This frame inside a pipette's handle carries the volume mechanism and joins handle to head. Datum: its axis, z = 0 at the lower end, x toward the ejector.

- Head: a flange is clamped against z = 0 with about 110 N, and presses with up to 92 N more in use. Its 14 mm spigot enters 3.8 mm. An M18 × 1 nut reaches z = 5.4.
- Spring retainer: M14 × 1, 5 mm thick, top at z = 9.2; 35 N downward.
- Knurled steel nut: 11.5 mm, narrowing to 11.3 over its top 10 mm; top at z = 43.7; 75 N upward.
- Between retainer and nut: an 11.3 mm spring and a 12 mm stop, whose top slides from z = 21.2 down to 19.2. An 8 mm screw runs in the nut and up through the counter.
- Counter: stands on z = 45.4. Its cover is screwed down at (8, ±6), z = 64.7. A 1.5 mm pin stands at x = 8.4. Its window lies against the handle's wall on the -x side, from z = 43 up, with its inner face at radius 8.3.
- Handle: seat at z = 13.4, screws at (14.4, ±5.8). Room above: radius 9.25, squared out to x = 12.4, both at z = 8.4 and narrowing upward by 0.6° a side. Beyond that it is open up to the screws' bosses, which begin at x = 12.7 at z = 13.4 and at x = 12.4 at z = 45.4. Below: radius 10.1, reaching x = 20.
- A pusher 6 mm wide slides past at x = 11 to 18.6.
- Steam at 121 °C. 5,000 a year.

One piece has to line up head, nut, counter and handle, so I mould it in PEI, which stays stiff at 121 °C and keeps its grip on the pressed-in nut. Both threads are formed in the mould, by parts that unscrew.

The nut enters from below and stops against a shoulder. The 75 N therefore bears on solid plastic, and the 0.1 mm press fit mostly has to stop the nut turning. The retainer also runs up to a shoulder, which fixes its height.

The thinnest ring lies where the M18 thread surrounds the 14.3 mm bore for the spigot, about 1.2 mm. At 110 + 92 = 202 N it sees 202 / (π × 15.5 × 1.2) = 3.5 MPa.

A 3 mm base plate takes the two handle screws and has a 6.4 mm slot for the pusher. Higher up, four ribs end less than 0.1 mm short of the handle's wall, so they bear there when the head is rocked. Two posts, narrowing from 3.7 to 3.3 mm, carry the cover.

The part in CadQuery (millimetres):

```python
"""Chassis. Carries nut, springs and counter; its M18 x 1 thread takes the coupling nut."""

from math import atan2, degrees, hypot, radians, tan
import cadquery as cq

DRAFT = 0.6
PLAY = 0.2  # running fits of mouldings
KNURL = 0.1  # how tight a knurled shank sits in plastic; the crests that stand out beyond that are left off
SCREW_PILOT = 1.3
SCREW_CLEAR = 1.9
SHORT_SCREW = 6
BLOW_OUT = 2
NUT_NOSE = 11.3
NUT_D = 11.5
NUT_TAPER = 10
NUT_LENGTH = 22.5
NUT_BORE = 8.5
STOP_H = 10
RETAINER_D = 14
RETAINER_H = 5
MODULE = 0.6
WHEEL_TEETH = 20
PINION_TEETH = 8
PINION_X = MODULE * (WHEEL_TEETH + PINION_TEETH) / 2
PIN_D = 1.5
PIN_DEPTH = 1.9
POSTS = [(8, -6), (8, 6)]
COVER_T = 1.5
BAY_R = 9.25
BAY_X = 12.4
BAY_H = 59.7
MOUTH_R = 10.1
MOUTH_H = 5
CARTRIDGE_R = 8.25
BOSSES = [(14.4, -5.8), (14.4, 5.8)]
BASE_T = 3
COUPLING_D = 18
COUPLING_THREAD = 6.4
PILOT_D = 14.3
PILOT_H = 4.2
LIP_T = 1.6
FLANGE_T = 2.5
PUSHER_X0 = 11
PUSHER_W = 6
COUPLING_Z = 146.5
HANDLE_Z = 159
COUNTER_Z = 196
FLANGE_Z = COUPLING_Z + LIP_T
CHASSIS_Z = FLANGE_Z + FLANGE_T
BASE_Z = HANDLE_Z + MOUTH_H - BASE_T
RETAINER_Z = CHASSIS_Z + PILOT_H
SEAT_Z = RETAINER_Z + RETAINER_H
NUT_Z = SEAT_Z + BLOW_OUT + STOP_H
LOCK_Z = HANDLE_Z + BAY_H - 2 * PLAY
COVER_Z = LOCK_Z - COVER_T


def turned(*points):
    """A round solid from its half section, as (diameter, height)."""
    return (
        cq.Workplane("XZ")
        .polyline([(d / 2, z) for d, z in points])
        .close()
        .revolve(360, (0, 0, 0), (0, 1, 0))
    )


def peg(d, z0, z1, taper=0):
    """A round of diameter d at z0, which narrows toward z1 by its taper."""
    return turned((0, z0), (d, z0), (d - 2 * abs(z1 - z0) * tan(radians(taper)), z1), (0, z1))


def rib(x0, x1, y0, y1):
    """A rectangle at the base, which narrows toward the floor by the draft."""
    return (
        cq.Workplane("XY", origin=((x0 + x1) / 2, (y0 + y1) / 2, base))
        .rect(x1 - x0, y1 - y0)
        .extrude(floor - base, taper=DRAFT)
    )


def bay(radius, right):
    """The base in the handle's main bay: square toward the ejector, round on the other side."""
    r = 3
    return (
        cq.Workplane("XY", origin=(0, 0, base))
        .moveTo(0, -radius)
        .lineTo(right - r, -radius)
        .tangentArcPoint((right, r - radius), relative=False)
        .lineTo(right, radius - r)
        .tangentArcPoint((right - r, radius), relative=False)
        .lineTo(0, radius)
        .tangentArcPoint((0, -radius), relative=False)
        .close()
        .extrude(BASE_T, taper=DRAFT)
    )


def pusher_bay():
    """The base in the handle's pusher bay."""
    right, y, r = 19.8, 8.4, 6
    return (
        cq.Workplane("XY", origin=(0, 0, base))
        .moveTo(2, -y)
        .lineTo(right - r, -y)
        .tangentArcPoint((right, r - y), relative=False)
        .lineTo(right, y - r)
        .tangentArcPoint((right - r, y), relative=False)
        .lineTo(2, y)
        .close()
        .extrude(BASE_T, taper=DRAFT)
    )


base, floor, top = (z - CHASSIS_Z for z in (BASE_Z, COUNTER_Z, COVER_Z - COVER_T))
seat, nut = SEAT_Z - CHASSIS_Z, NUT_Z + NUT_LENGTH - CHASSIS_Z

chassis = (
    peg(COUPLING_D, 0, COUPLING_THREAD)
    .union(peg(18.9, base, COUPLING_THREAD, DRAFT))
    .union(bay(MOUTH_R - PLAY, BAY_X + 0.4 - PLAY).union(pusher_bay()))
    .union(peg(16.4, base, floor, DRAFT))
)
for x, y in [*POSTS, (PINION_X, 0)]:
    web = rib(6, hypot(x, y), -1.3, 1.3)
    chassis = chassis.union(web.rotate((0, 0, 0), (0, 0, 1), degrees(atan2(y, x))))
for a in (90, 135, 225, 270):  # ribs that bear in the handle when the head is rocked
    chassis = chassis.union(rib(7, BAY_R - 0.15, -1, 1).rotate((0, 0, 0), (0, 0, 1), a))
grow = (floor - base) * tan(radians(DRAFT))
chassis = chassis.union(rib(-CARTRIDGE_R - grow, -7.4 + grow, -1 - grow, 1 + grow))  # rib behind the window
for x, y in POSTS:
    chassis = chassis.union(rib(x, BAY_X + 0.1, y - 1, y + 1))

chassis = chassis.union(peg(4.4, base, floor, DRAFT).translate((PINION_X, 0, 0)))
chassis = chassis.cut(peg(PIN_D + 0.1, floor - PIN_DEPTH, floor).translate((PINION_X, 0, 0)))
for x, y in POSTS:
    chassis = chassis.union(peg(4.4, base, top, DRAFT).translate((x, y, 0)))
    chassis = chassis.cut(peg(SCREW_PILOT + 0.08, top, top - SHORT_SCREW + 0.5, DRAFT).translate((x, y, 0)))

chassis = chassis.cut(
    turned((0, 0), (PILOT_D, 0), (PILOT_D - 0.1, PILOT_H), (RETAINER_D, PILOT_H), (RETAINER_D, seat), (12.8, seat),
           (12.3, nut - NUT_TAPER - 1), (NUT_D - KNURL, nut - NUT_TAPER), (NUT_NOSE - KNURL, nut),
           (NUT_BORE, nut), (NUT_BORE - 0.1, floor), (0, floor))
)
chassis = chassis.cut(
    cq.Workplane("XY", origin=(PUSHER_X0 - PLAY, 0, base))
    .box(22 - PUSHER_X0 + PLAY, PUSHER_W + 2 * PLAY, BASE_T, centered=(False, True, False))
)
for x, y in BOSSES:
    chassis = chassis.cut(peg(SCREW_CLEAR, base, base + BASE_T).translate((x, y, 0)))

result = chassis
```
